- Turns air pressure, up to 10 bar from behind, into push on a rod: 962 N. Datum: the face that meets the front stop, distances rearward.
- Bore: 35 H8. Stop rings 62.5 mm apart, touching at 26 to 32 mm diameter in front and 22 to 28 mm behind; travel 50.5 mm.
- Rod: 12 mm with a shoulder at -8 mm, then a neck 9 f7 to 0.5 mm and an M8 thread from 2.5 to 11.8 mm. An M8 washer and nut go on at 4.5 N·m, and may not touch the rear stop.
- Spring seat: rests on the datum face, bore 17.5 mm, 8.5 deep; 56 N.
- To carry: lip seal 35 x 27 x 3.25 (groove 27 x 3.6), guide band 32 mm inside and 3.8 wide, O-ring 9 x 1.5 on the neck.
- Condensation, -10 to 80 °C.
- 300 a year.

Stops 62.5 mm apart and 50.5 mm of travel fix the length between the two faces at 12 mm. Into that go two grooves and a sunk nut. I turn the piston from 6061-T6, with bore and all three grooves in one chucking so that they run true, and give it a conversion coat against condensation.

The band's groove is in front and the seal's behind, toward the pressure. The lands are 34.5 mm across, so the band touches the bore and they do not. A 20 mm recess, 9.5 mm deep, takes washer, nut and a socket, and leaves a 2.5 mm web.

A hub, 17.3 mm across and 8 mm long, reaches forward to the rod's shoulder. It centres the spring seat and makes room for the O-ring, whose 11.4 mm groove squeezes it by about 19%. Air on the area outside the hub, 727 N, bends the web with no more than about 65 MPa.

CAD program (build123d, mm):

```python
"""Piston."""

from build123d import *

BORE = 35
EDGE_BREAK = 0.4
LEAD = 0.5  # chamfer of the hub's end, both end faces and the nut recess's mouth
BREAK = 0.2  # edges of small turned pieces
PISTON_L, PISTON_D, PISTON_FLANGE_D = 12, 34.5, 34
BAND_Z, BAND_GROOVE_D, BAND_GROOVE_W = 1.4, 32, 4.1
SEAL_Z, SEAL_GROOVE_D, SEAL_GROOVE_W = 7, 27, 3.6  # catalogue groove of a 35 x 27 lip seal
NECK_D, PISTON_WEB, NUT_RECESS_D = 9, 2.5, 20
HUB_L, HUB_PLAY = 8, 0.2  # centres the spring seat
ORING_Z = -5
ORING_GROOVE_D = 11.4
ORING_GROOVE_W = 2
SEAT_BORE = 17.5
HUB_D = SEAT_BORE - HUB_PLAY
ON_END = (Align.CENTER, Align.CENTER, Align.MIN)


def rims(part, axis, place, d):
    """The circular edges of diameter d at that place along the axis."""
    circles = part.edges().filter_by(GeomType.CIRCLE)
    return circles.filter_by(lambda e: abs(2 * e.radius - d) < 1e-3 and abs(e.arc_center.dot(axis.direction) - place) < 1e-3)


with BuildPart() as piston:
    Cylinder(PISTON_D / 2, SEAL_Z, align=ON_END)
    Cylinder(PISTON_FLANGE_D / 2, PISTON_L, align=ON_END)
    with BuildSketch():
        Circle(HUB_D / 2)
    extrude(amount=-HUB_L)
    with Locations((0, 0, PISTON_L)):
        CounterBoreHole(NECK_D / 2, NUT_RECESS_D / 2, PISTON_L - PISTON_WEB)

    # Grooves for the wear band, the lip seal and the O-ring
    for z, width, inner, outer in (
        (BAND_Z, BAND_GROOVE_W, BAND_GROOVE_D, BORE),
        (SEAL_Z, SEAL_GROOVE_W, SEAL_GROOVE_D, BORE),
        (ORING_Z, ORING_GROOVE_W, NECK_D - 1, ORING_GROOVE_D),
    ):
        with BuildSketch(Plane.XY.offset(z)):
            Circle(outer / 2)
            Circle(inner / 2, mode=Mode.SUBTRACT)
        extrude(amount=width, mode=Mode.SUBTRACT)
    for z, d in ((-HUB_L, HUB_D), (0, PISTON_D), (PISTON_L, PISTON_FLANGE_D), (PISTON_L, NUT_RECESS_D)):
        chamfer(rims(piston, Axis.Z, z, d), LEAD)
    chamfer(rims(piston, Axis.Z, -HUB_L, NECK_D), EDGE_BREAK)
    chamfer(rims(piston, Axis.Z, SEAL_Z, PISTON_D) + rims(piston, Axis.Z, SEAL_Z + SEAL_GROOVE_W, PISTON_FLANGE_D), BREAK)

result = piston.part
```
